The chest of a service robot has a large opening in its front shell, from below the screen up to the neck. This part fills it, and holds the touch screen and a microphone bar. Zero is the middle of the screen's glass; z is up, depth runs back.

- Opening: flat at depth 0 in the middle. Bottom edge at z = −68, half width 109 with corners of radius 24, widening to 143 at z = 55 (radius 100), then straight up. Toward the sides it curves back with the shell's skin: its edge lies at a depth of about 4 at z = −5, 7 at z = 29 and 16 at z = 55.
- Above, it continues the shell's skin: in the middle, depth 12 at z = 81, 36 at 92, 65 at 100, ending at depth 91. A neck opening of radius 39 is centred there.
- Screen: glass 178 × 112 mm, flush; flange 186 × 118 mm, from depth 2.5 to 10.5.
- A bracket clamps the screen at depth 10.5, with M3 screws at (±101, −20) and (±101, 30).
- Microphone bar: 168 × 11 × 18 mm, at z = 77, front at depth 2, lead at the back.
- Visible, wiped daily; 100 a year.

A curved skin, a pocket and screw bosses in one piece would need a costly mould, and there are only 100 a year. So it is sintered in nylon, PA12, then sanded and painted, because people look straight at it.

The skin is 2.5 mm thick, which is just the step between the screen's glass and its flange. The glass therefore ends flush, in a window with 0.3 mm of play a side. Round the outside I leave 0.4 mm to the shell.

Four bosses of 9 mm end at depth 10.2, 0.3 mm short of the flange's back, so that the bracket meets the flange first and clamps it. If they ended level with the flange, nothing would squeeze the screen, and a boss sintered 0.2 mm too long would leave it loose. The bosses take threaded inserts, since M3 threads in nylon wouldn't survive repeated repairs.

The microphone bar is glued into a pocket with walls of 2.2 mm, and its lead leaves through a 16 × 9 mm slot in the pocket's floor. Sintered nylon strays by about 0.3 %, or 0.5 mm over this length, so with a glue line of only 0.1 mm a side the bar might not go in. The pocket therefore measures 168.6 × 11.6 mm, which leaves 0.3 mm a side for the glue.

CAD program (CadQuery, mm):

```python
"""Screen surround.

Zero is on the floor under the robot's middle; z is up, and the robot looks along -y.
The middle of the screen's glass lies at y = -91, z = 1295.
"""

from math import cos, hypot, pi, radians, sin, tan
import cadquery as cq

WALL = 2.5
BOND = 0.1  # glue line
SEAM = 0.2  # half the gap between two covers
TORSO = ((950, 78, 64, 62, 3), (968, 104, 88, 85, 3.2), (981, 116, 98, 90, 3.4), (1002, 122, 102, 92, 3.5), (1100, 127, 105, 94, 3.5),
         (1200, 136, 105, 94, 3.4), (1236, 147, 105, 94, 3.2), (1262, 162, 105, 94, 3), (1290, 175, 105, 94, 2.9), (1324, 182, 104, 93, 2.9),
         (1358, 176, 98, 87, 2.9), (1378, 168, 79, 72, 2.8), (1389, 158, 55, 52, 2.7), (1396, 134, 26, 26, 2.5))
TORSO_DRAFT = 3  # toward the seam
SURROUND, SURROUND_Y = ((0, 1227), (109, 1227, 24), (143, 1350, 100), (143, 1420)), -91
MIC_BAR, MIC_Z, MIC_Y = (168, 11, 18), 1372, -89
MIC_PLAY = 0.3  # glue round the microphone bar; sintered nylon strays by 0.5 over its length
SCREEN, SCREEN_Z, SCREEN_T, SCREEN_SCREWS = (178, 112), 1295, 8, (101, 1300, 25)
NECK_PLATE_Z = 1368
NECK_D = 72
USB_WAY = 16
FAR = 2000


def on_y(y, z=0):
    """A workplane at y, centred at height z, that extrudes toward the front."""
    return cq.Workplane("XZ", origin=(0, y, z))


def eased(rows, count):
    """Rows at even steps, on curves that pass through the given rows and never overshoot them."""
    steps = [hypot(b[0] - a[0], max(abs(v - u) for u, v in zip(a[1:4], b[1:4]))) for a, b in zip(rows, rows[1:])]
    rates = [[(v - u) / h for u, v in zip(a, b)] for a, b, h in zip(rows, rows[1:], steps)]
    slopes = [rates[0], *([2 * p * q / (p + q) if p * q > 0 else 0 for p, q in zip(a, b)] for a, b in zip(rates, rates[1:])), rates[-1]]
    out = []
    for i in range(count):
        s, k = i * sum(steps) / (count - 1), 0
        while k < len(steps) - 1 and s > steps[k]:
            s, k = s - steps[k], k + 1
        t, h = s / steps[k], steps[k]
        out.append([(1 + 2 * t) * (1 - t) ** 2 * a + t * (1 - t) ** 2 * h * p + t * t * (3 - 2 * t) * b + t * t * (t - 1) * h * q
                    for a, b, p, q in zip(rows[k], rows[k + 1], slopes[k], slopes[k + 1])])
    return out


def oval(z, half, front, back, full, count, start):
    """Points round a section at height z. full: 2 is an ellipse, 10 nearly square."""
    points = []
    for k in range(count):
        angle = 2 * pi * (k + 0.5) / count + radians(start)
        angle += 0.1 * (1 - 2 / full) * sin(4 * angle)
        r = (abs(cos(angle)) ** full + abs(sin(angle)) ** full) ** (-1 / full)
        points.append(cq.Vector(half * r * cos(angle), (front + back) / 2 + (back - front) / 2 * r * sin(angle), z))
    return points


def skin(rows, wall=0.0, count=34, around=24, draft=TORSO_DRAFT, start=90):
    """A smooth body lofted through rows; with wall, the room inside it. draft narrows it toward -y, or toward +y if negative."""
    grid, wires = [oval(*row, around, start) for row in eased(rows, count)], []
    for i, section in enumerate(grid):
        above, below = grid[min(i + 1, count - 1)], grid[max(i - 1, 0)]
        points = [p - (section[(k + 1) % around] - section[k - 1]).cross(above[k] - below[k]).normalized() * wall for k, p in enumerate(section)]
        if i in (0, count - 1):
            level = sum(p.z for p in points) / around
            points = [cq.Vector(p.x, p.y, level) for p in points]
        lean, half = tan(radians(draft)), max(p.x for p in section)
        points = [cq.Vector(p.x * (1 + lean * p.y / half), p.y, p.z + lean * p.y * (i / (count - 1)) ** 8) for p in points]
        wires.append(cq.Wire.assembleEdges([cq.Edge.makeSpline(points, periodic=True, parameters=list(range(around + 1)))]))
    return cq.Workplane(obj=cq.Solid.makeLoft(wires))


def surround_block(grow):
    """The surround's outline, pulled from the seam to the flat that the screen lies in."""
    (_, low), (x1, _, r1), (x2, z2, r2), (_, top) = SURROUND
    right = [(x1 + 0.77 * grow, low - grow), (x2 + grow, z2 - 0.13 * grow), (x2 + grow, top)]
    left = [(-x, z) for x, z in reversed(right)]
    return (
        on_y(-SEAM)
        .polyline(right + left)
        .close()
        .extrude(-SEAM - SURROUND_Y)
        .edges("|Y").edges("<<Z[1]").fillet(r2 + grow)
        .edges("|Y").edges("<Z").fillet(r1 + grow)
    )


SCREEN_BACK = SURROUND_Y + WALL + SCREEN_T
BOSS_END = SCREEN_BACK - 0.3  # the bracket meets the screen's flange first, and clamps it

# The front shell, with its sunk flat
rows = [(z, half, -front, front, full) for z, half, front, _, full in TORSO]
room = skin(rows, WALL).intersect(on_y(SURROUND_Y + WALL).rect(2 * FAR, 2 * FAR).extrude(-FAR))
surround = surround_block(-2 * SEAM).intersect(skin(rows)).cut(room)

# Neck and screen openings
neck = cq.Workplane("XY", origin=(0, 0, NECK_PLATE_Z)).circle((NECK_D + 6) / 2).extrude(FAR)
window = on_y(-70, SCREEN_Z).rect(SCREEN[0] + 0.6, SCREEN[1] + 0.6).extrude(FAR).edges("|Y").fillet(6)
surround = surround.cut(neck).cut(window)

# Screw bosses
screw_x, screw_z, apart = SCREEN_SCREWS
screws = on_y(BOSS_END, screw_z).rarray(2 * screw_x, 2 * apart, 2, 2)
surround = surround.union(screws.circle(9 / 2).extrude(BOSS_END - SURROUND_Y - 1.5))
surround = surround.cut(screws.circle(4 / 2).extrude(6))

# Microphone bar's pocket, and the way for its USB plug
mic_back = MIC_Y + MIC_BAR[2]
surround = (
    surround
    .union(on_y(mic_back + 2, MIC_Z).slot2D(MIC_BAR[0] + 5, MIC_BAR[1] + 5).extrude(MIC_BAR[2] + 1.5))
    .cut(on_y(mic_back + BOND, MIC_Z).slot2D(MIC_BAR[0] + 2 * MIC_PLAY, MIC_BAR[1] + 2 * MIC_PLAY).extrude(FAR))
    .cut(on_y(mic_back + 3, MIC_Z).rect(USB_WAY, 9).extrude(3).edges("|Y").fillet(3))
)

result = surround
```
